The short tail of a robot's arm carries a striker that meets two rubber buffers and ends the arm's swing. Positions are from the arm's pivot.
- It sits between two side plates, 47.6 mm apart, on one M4 bolt, 20 mm behind and 58 mm above the pivot when the arm lies level.
- The arm works up to 150 degrees and should touch at about 154. There the bolt is 7.5 mm behind the pivot, and the buffers' faces are 8.8 mm ahead of it.
- The buffers are 15 mm across, 8 mm either side of the middle, with their centres 58.4 mm below the pivot.
- A stalled motor presses with about 310 N.
- It must not cut or scuff the rubber.
- It also keeps the side plates apart when the bolt is tightened.
- Quantity: one a year.

At the stop the striker has to bridge 7.5 + 8.8 = 16.3 mm from its bolt to the rubber. A barrel of 16 mm radius does that within a fraction of a degree. Because it is round, it meets the buffers in the same way whichever way it is turned on its bolt, so there is nothing to line up.

I turn it from acetal rod, one half in each chucking. The plastic is smooth and kind to rubber, and strong enough: 310 N bends a 32 mm barrel over this short span with about 1 MPa.

It is 47.6 mm long, so it serves as the spacer between the plates too. A rim at each end, 36 mm across and 4 mm wide, stays 4.3 mm outside the buffers. The bore is 4.5 mm for the M4 bolt.

The model, in OpenSCAD:

```openscad
// Tail drum. The origin is the drum's own middle, not the arm's pivot; z runs along the bolt.

$fn = 96;

CHANNEL = 47.625;
HALF = CHANNEL / 2;
DRUM_D = 36;
DRUM_BARREL_D = 32;
DRUM_RIM = 4;

half = [
    [DRUM_BARREL_D / 2, HALF - DRUM_RIM],
    [DRUM_D / 2, HALF - DRUM_RIM],
    [DRUM_D / 2, HALF],
    [4.5 / 2, HALF]
];

// The solid turned from the half section through these [radius, z] corners.
module turned(profile) {
    rotate_extrude()
        polygon(profile);
}

turned(concat([for (i = [len(half) - 1 : -1 : 0]) [half[i][0], -half[i][1]]], half));
```
